Close the back of a humanoid's left thigh, so that hip drive and knee drive become one stiff limb. Datum: the hip's pitch axis on the leg's middle; z down, y outward.

The hip drive's motor has its back face 27 mm behind the axis, from z 93 to 147. M3 threads lie at z 102 and 138, at y −23, −5, 13, 31 and 49. The knee axis is at z 306, 48.5 mm back. The knee servo's faces tilt 27°, running back as they go down, with the rear one 27 mm from its axis. Its M3 threads lie 18 mm above and below that axis, at y −21, −3, 15, 33 and 51.

Two 6 mm side plates, centred at y −28 and 54, have M3 threads in their rear edges at z 160 and 45 mm above the knee. Two leads enter from behind in bushes for 16 mm holes. Fingers must reach the plugs under the motor, at y 21, and above the knee servo, at y −19. Knee peak: 89.4 N m. Two a year.

The two servo faces stand 27° apart, so one sheet with a single bend covers both. I use 2 mm 5052-H32, laser-cut and bent at 3 mm inner radius. This alloy bends that tightly without cracking.

Front and back sheets share the knee's torque as a pair about 56 mm apart, so this one carries 89.4/0.0565 = 1.6 kN. It has ten screws in each servo. Clamped at about 2.5 kN each, they hold 10 × 2.5 × 0.15 = 3.75 kN by friction, twice what is needed. Four more screws tie it to the side plates.

The sheet is 88 mm wide. Above the bend are two 16 mm lead holes and a 34 × 38 mm window toward the motor's plug. Below it is a 34 × 36 mm window for the knee's plug.

The narrowest section passes one lead hole, the upper window and two side screws: (88 − 34 − 14 − 7) × 2 = 66 mm², or 24 MPa. Window corners have a 6 mm radius.

The part in FreeCAD (millimetres):

```python
"""Left thigh back. The origin is the hip's pitch axis on the leg's middle; x is forward, y outward and z up, so places below the hip have a negative z."""

import math
import FreeCAD as App
import Part
from FreeCAD import Vector

LEG = 310  # thigh and shank alike, from axis to axis
BOW = 9  # both beams stand this many degrees forward of the line between their axes
CLEAR = {3: 3.4, 4: 4.5, 5: 5.5, 6: 6.6}
LARGE = dict(side=54, length=126, nose=34, horn=42, proud=3, circle=34, screws=8, pilot=22, row=18, columns=(40, 58, 76, 94, 112), corner=22)
HALF, ROW = LARGE["side"] / 2, LARGE["row"]
BELT_SPAN = 120
BELT_MOTOR = 64
BELT_COLUMNS = (-34, -16, 2, 20, 38, 56)
CLAMP_WEB = 6
CROSS = HALF + CLAMP_WEB  # the hip drive's horn face, outward from the leg's middle
KNEE_X, KNEE_Z = -LEG * math.sin(math.radians(BOW)), LEG * math.cos(math.radians(BOW))
KNEE_TILT = 27  # the thigh's crease
KNEE_HORN_Y = 91
MOTOR_IN = CROSS - BELT_MOTOR
MOTOR_NEAR = BELT_SPAN - HALF
MOTOR_YS = [CROSS - z for z in BELT_COLUMNS]
KNEE_YS = [KNEE_HORN_Y - z for z in LARGE["columns"]]
THIGH_OUT = KNEE_HORN_Y - LARGE["nose"]
BACK_T = 2
SIDE_T = 6
BEND_R = 3
THIGH_SIDES = (MOTOR_IN + SIDE_T / 2, THIGH_OUT - SIDE_T / 2)
SIDE_SCREW_Z, SIDE_SCREW_UP = -160, 45  # the upper one from the hip, the lower one from the knee
BUSH_HOLE = 16
HIP_WAY = (1, -184)
KNEE_WAY = (-13, -164)
THIGH_WINDOW = (14, 48, -190, -152, 6)
KNEE_WINDOW = (-20, 14, 36, 72, 6)
X = Vector(1, 0, 0)
Y = Vector(0, 1, 0)
Z = Vector(0, 0, 1)


def outline(corners, origin, u, v):
    """A polygon on the plane through origin along u and v; a third number rounds its corner."""
    points = [origin + u * c[0] + v * c[1] for c in corners]
    path = []  # where each corner starts, its arc's middle and where it ends
    for i, (corner, p) in enumerate(zip(corners, points)):
        if len(corner) == 2:
            path.append((p, None, p))
            continue
        r = corner[2]
        a = (points[i - 1] - p).normalize()
        b = (points[(i + 1) % len(points)] - p).normalize()
        half = a.getAngle(b) / 2
        reach = r / math.tan(half)
        middle = p + (a + b).normalize() * (r / math.sin(half) - r)
        path.append((p + a * reach, middle, p + b * reach))
    edges = []
    for (start, middle, end), following in zip(path, path[1:] + path[:1]):
        if middle is not None:
            edges.append(Part.Arc(start, middle, end).toShape())
        edges.append(Part.LineSegment(end, following[0]).toShape())
    return Part.Face(Part.Wire(edges))


def window(u0, u1, v0, v1, r):
    return [(u0, v0, r), (u1, v0, r), (u1, v1, r), (u0, v1, r)]


def folded(line, t, r):
    """The section's corners of a sheet whose middle runs along line, bent with the inner radius r."""
    ways = [(Vector(*b) - Vector(*a)).normalize() for a, b in zip(line, line[1:])]
    faces = []
    for side in (1, -1):
        corners = []
        for point, a, b in zip(line, ways[:1] + ways, ways + ways[-1:]):
            p = Vector(*point) + Z.cross(a + b) * (side * t / 2 / (1 + a.dot(b)))
            turn = a.cross(b).z * side
            corners.append((p.x, p.y) if abs(turn) < 1e-6 else (p.x, p.y, r if turn > 0 else r + t))
        faces += corners[::side]
    return faces


def bore(spots, out, d, depth):
    """Holes into the face that looks toward out."""
    return [Part.makeCylinder(d / 2, depth, Vector(*spot), out * -1) for spot in spots]


KNEE_OUT = Vector(math.cos(math.radians(KNEE_TILT)), 0, -math.sin(math.radians(KNEE_TILT)))  # square to the thigh's lower faces
KNEE_UP = KNEE_OUT.cross(Y)


def by_knee(x, up, y=None):
    """A place on the thigh, measured from the knee along its servo's faces: (x, z), or with y a point."""
    p = Vector(KNEE_X, 0, -KNEE_Z) + KNEE_OUT * x + KNEE_UP * up
    return (p.x, p.z) if y is None else (p.x, y, p.z)


def crease(x):
    return x, -KNEE_Z + ((x - KNEE_X) * KNEE_OUT.x - x) / KNEE_UP.x


def thigh_line(x):
    return [(x, -MOTOR_NEAR), crease(x), by_knee(x, -HALF)]


THIGH_BACK_LINE = thigh_line(-HALF - BACK_T / 2)


def thigh_screws(x, motor_ys, knee_ys):
    """On the face at x: screws into the hip servo's motor, into the knee servo, and into the side plates' upper and lower ends."""
    return ([(x, y, -BELT_SPAN + z) for y in motor_ys for z in (-ROW, ROW)], [by_knee(x, up, y) for y in knee_ys for up in (-ROW, ROW)],
            [(x, y, SIDE_SCREW_Z) for y in THIGH_SIDES], [by_knee(x, SIDE_SCREW_UP, y) for y in THIGH_SIDES])


THIGH_BACK_SCREWS = thigh_screws(-HALF - BACK_T, MOTOR_YS[1:], KNEE_YS)  # ten at each end grip twice the knee's peak torque

motor, knee, upper, lower = THIGH_BACK_SCREWS
plate = outline(folded(THIGH_BACK_LINE, BACK_T, BEND_R), Y * MOTOR_IN, X, Z).extrude(Y * (THIGH_OUT - MOTOR_IN))
cuts = bore(motor + upper, X * -1, CLEAR[3], BACK_T)
cuts += bore(knee + lower, KNEE_OUT * -1, CLEAR[3], BACK_T)
cuts += bore([(-HALF - BACK_T, *way) for way in (HIP_WAY, KNEE_WAY)], X * -1, BUSH_HOLE, BACK_T)
cuts.append(outline(window(*THIGH_WINDOW), X * (-HALF - BACK_T), Y, Z).extrude(X * BACK_T))
cuts.append(outline(window(*KNEE_WINDOW), Vector(*by_knee(-HALF, 0, 0)), Y, KNEE_UP).extrude(KNEE_OUT * -BACK_T))

result = plate.cut(cuts)
Part.show(result)
```
